A quarter-turn knob locks each folding arm of a drone. It hooks over a steel stud on the arm and keeps the arm from dropping. Whether it is shut must show at a glance.

Datum: the knob's upright axis, at the top of a 2 mm deck.
- Stud: 4 mm thick, leaning 7 degrees inboard. Locked, its outer flank lies 15.85 mm from the axis at 2 mm above the deck; its top edge is at 6.7 mm. It pulls outward with 60 N at rest and 120 N in a firm landing.
- Pivot: a 5 mm shoulder screw, its 9 mm head 8 mm above the deck. Under it a wave washer, 8 mm across, gives 30 N at 1.8 mm.
- Deck: an arc slot 4 mm wide at 6.4 mm radius limits the turn to 90 degrees. Two 2.3 mm holes at 5.9 mm radius, 90 degrees apart, await a 3 mm detent ball. Seen from above and counted anticlockwise from the stud, the slot's round ends are centred at 107 and 253 degrees, and the holes lie at -45 and 45. The knob opens anticlockwise.
- Screw heads: one 16.5 mm to each side of the axis, 5.7 mm across and 1.65 mm high. The open knob lies over one of them.
- Worked with gloves; 72 a year.

The knob needs a hooked groove, a ramp, a lug and several stepped bores. Sintering in PA12 makes them all in one piece, and red dye shows its position.

A nose, 12 mm wide at its end, reaches 25 mm from the axis; it is both handle and pointer. Under it runs a groove whose outer wall, the lip, stands at 15.85 mm and holds the stud by its flank. About 9 mm of nylon behind the lip takes the 120 N. The groove's roof is 7.4 mm above the deck, so the stud's top stays clear. On the entry side a ramp widens it by about 2 mm and draws a slightly dropped arm in.

Below, a curved lug 1.7 mm deep runs in the deck's slot and ends the turn. The ball is pressed into a pocket 2.5 mm deep and stands out by 0.5 mm. A press of 0.05 mm needs a pocket of 2.95 mm, but sintering holds it only to about 0.2 mm, and at 3.15 mm the ball would fall out. So the pocket is sintered at 2.6 mm, which leaves at least 0.15 mm to cut, and is then reamed to 2.95 mm. The ball is widest 1 mm deep, so the short lead of a machine reamer may stay uncut at the floor. The washer's seat at 6.2 mm leaves it the 1.8 mm for 30 N, so the ball snaps in when open and when shut. A gloved hand turns the knob by the nose's flanks, 14 mm high; the three grooves on top run the way the nose moves, and add little grip.

CAD program (CadQuery, mm):

```python
"""Lock knob. Its lip turns in front of the stud on the arm socket, and holds the arm against its stop. Shut or open, its ball rests in a hole of the plate."""

import math
import cadquery as cq

PLATE = 2
LOWER_Z = 478  # underside of the lower plate
BAY_H = 48
UPPER_Z = LOWER_Z + PLATE + BAY_H
DECK_Z = UPPER_Z + PLATE
HINGE_R = 160
HINGE_Z = 490
DIHEDRAL = 7
STUD_X = -1
LOCK_R = 140
LOCK_FLOOR = 7.4
LOCK_SPRING_Z = 6.2
LOCK_LUG_R, LOCK_LUG = 6.4, (105, 165)  # an arc under the knob
DETENT_R = 5.9
DETENT_ANGLE = -45
DETENT_D = 3
DETENT_LIFT = 0.5


def sin(angle):
    return math.sin(math.radians(angle))


def cos(angle):
    return math.cos(math.radians(angle))


def polar(radius, angle):
    return radius * cos(angle), radius * sin(angle)


def tangent(point, centre, radius, side):
    """Where a line from point touches a circle."""
    dx, dy = point[0] - centre[0], point[1] - centre[1]
    x, y = polar(radius, math.degrees(math.atan2(dy, dx) + side * math.acos(radius / math.hypot(dx, dy))))
    return centre[0] + x, centre[1] + y


lip = HINGE_R - LOCK_R + (STUD_X + 2 - (DECK_Z + 2 - HINGE_Z) * sin(DIHEDRAL)) / cos(DIHEDRAL)

start = tangent((25, -6), (0, 0), 8.5, -1)
knob = (
    cq.Workplane("XY")
    .workplane(offset=2)
    .moveTo(*start)
    .lineTo(25, -6)
    .lineTo(25, 6)
    .lineTo(*tangent((25, 6), (0, 0), 8.5, 1))
    .threePointArc((-8.5, 0), start)
    .close()
    .extrude(14)
    .edges("|Z and >X")
    .fillet(3)
    .faces(">Z")
    .edges()
    .fillet(1.5)
)
knob = knob.union(cq.Workplane("XY").circle(17 / 2).extrude(2))

# the lug that ends its turn
inner, outer = LOCK_LUG_R - 3.4 / 2, LOCK_LUG_R + 3.4 / 2
middle = sum(LOCK_LUG) / 2
lug = (
    cq.Workplane("XY")
    .moveTo(*polar(outer, LOCK_LUG[0]))
    .threePointArc(polar(outer, middle), polar(outer, LOCK_LUG[1]))
    .tangentArcPoint(polar(inner, LOCK_LUG[1]), relative=False)
    .threePointArc(polar(inner, middle), polar(inner, LOCK_LUG[0]))
    .tangentArcPoint(polar(outer, LOCK_LUG[0]), relative=False)
    .close()
    .extrude(-1.7)
)
knob = knob.union(lug)

knob = knob.cut(cq.Workplane("XY").workplane(offset=2).circle(lip).circle(11).extrude(LOCK_FLOOR - 2))

# the ramp that draws the stud in
ramp = (
    cq.Workplane("XY")
    .workplane(offset=2)
    .polyline([(12, -9), (lip + 1, -9), (lip - 0.3, -2.5), (12, -2.5)])
    .close()
    .extrude(LOCK_FLOOR - 2)
)
knob = knob.cut(ramp)

knob = knob.cut(cq.Workplane("XY").circle(5.3 / 2).extrude(LOCK_SPRING_Z))

# sintered small, then reamed to 2.95 for the ball's press
detent = (
    cq.Workplane("XY")
    .moveTo(*polar(DETENT_R, DETENT_ANGLE))
    .circle((DETENT_D - 0.4) / 2)
    .extrude(DETENT_D - DETENT_LIFT)
)
knob = knob.cut(detent)

knob = knob.cut(cq.Workplane("XY").workplane(offset=LOCK_SPRING_Z).circle(9.8 / 2).extrude(10))

# grip
grip = (
    cq.Workplane("XZ")
    .pushPoints([(x, 16.4) for x in (11, 15, 19)])
    .circle(2.4 / 2)
    .extrude(8, both=True)
)
knob = knob.cut(grip)

result = knob
```
